A drone propeller sits directly on an outer-rotor motor. The part needed ties the spinning bell to two ball bearings and centres the propeller hub.

Stations go up from the underside of the lower bearing's inner ring:
- 0–6 and 17–23: inner rings, 12 mm bore
- 6–17 and 23–27: loose spacers, 12.2 mm bore
- 27–33: the aluminium bell's 12 mm bore
- from 33: the hub, with a 16 mm centring hole, 4 mm deep

A 2 mm washer with a 5.5 mm hole bears on the lower ring from below and must clamp the whole stack. Lift is 120 N upward, passed from the bell. Motor torque goes straight from bell to hub. Speed reaches 4,440 rpm, and run-out shows as vibration. The bell is open to spray.

1,200 a year.

Lift pulls the bell up, so the shaft has a head above it: 15.95 mm across and 2 mm high, resting on the bell at station 33. The bell cannot climb off even if its fit loosens. The same head centres the hub in its 16 mm hole.

Below, the shaft is 11.99 mm for a sliding fit in the bearings. In the bell it grows to 12.04 mm, a press fit that holds the two concentric.

The lower end stops at station 0.3, just inside the bearing ring. The washer therefore clamps the ring and stack, never the shaft's end. An M5 thread 11 mm deep takes its screw. Stress is no issue: 120 N on the 93 mm² round the thread is 1.3 MPa.

Stainless 303 turns easily and stands the spray once passivated. Journals and press seat are ground after turning, since the fits differ by only 0.05 mm. The wheel cannot reach into a sharp corner under the head, and the ridge it leaves there would hold the head off the bell. The seat therefore ends in a groove right under the head, 1 mm wide and 0.2 mm deep, where the wheel runs out. That leaves 4.7 mm of press seat in the bell.

CAD program (OpenSCAD, mm):

```openscad
// Shaft. The brief's station 0 lies at z = 8.

$fn = 96;

TAP_DRILL = 4.2;  // M5
BEARING_Z = [8, 25];
BELL_ROOF = 35;
SEAT_Z = 41;
SHAFT_D = 11.99;
SHAFT_PRESS = 12.04;
SHAFT_HEAD = [16, 2];
SHAFT_RELIEF = [1, 0.2];  // width and depth of the groove under the head, where the grinding wheel runs out

// A solid of revolution about z from [diameter, z] corners.
module turned(profile) {
    rotate_extrude()
        polygon([for (p = profile) [p[0] / 2, p[1]]]);
}

SHAFT_END = BEARING_Z[0] + 0.3;
SHAFT_OUTSIDE = [
    [SHAFT_D - 1, SHAFT_END],
    [SHAFT_D, SHAFT_END + 0.5],
    [SHAFT_D, BELL_ROOF],
    [SHAFT_PRESS, BELL_ROOF + 0.3],
    [SHAFT_PRESS, SEAT_Z - SHAFT_RELIEF[0]],
    [SHAFT_PRESS - 2 * SHAFT_RELIEF[1], SEAT_Z - SHAFT_RELIEF[0]],
    [SHAFT_PRESS - 2 * SHAFT_RELIEF[1], SEAT_Z],
    [SHAFT_HEAD[0] - 0.05, SEAT_Z],
    [SHAFT_HEAD[0] - 0.05, SEAT_Z + SHAFT_HEAD[1] - 0.4],
    [SHAFT_HEAD[0] - 0.85, SEAT_Z + SHAFT_HEAD[1]]
];
SHAFT_THREAD = 11;
SHAFT_DRILL = 14;

bore = [
    [TAP_DRILL, SHAFT_END + SHAFT_DRILL],
    [TAP_DRILL, SHAFT_END + SHAFT_THREAD],
    [5, SHAFT_END + SHAFT_THREAD],
    [5, SHAFT_END]
];

turned(concat(
    SHAFT_OUTSIDE,
    [[0, SEAT_Z + SHAFT_HEAD[1]], [0, SHAFT_END + SHAFT_DRILL]],
    bore
));
```
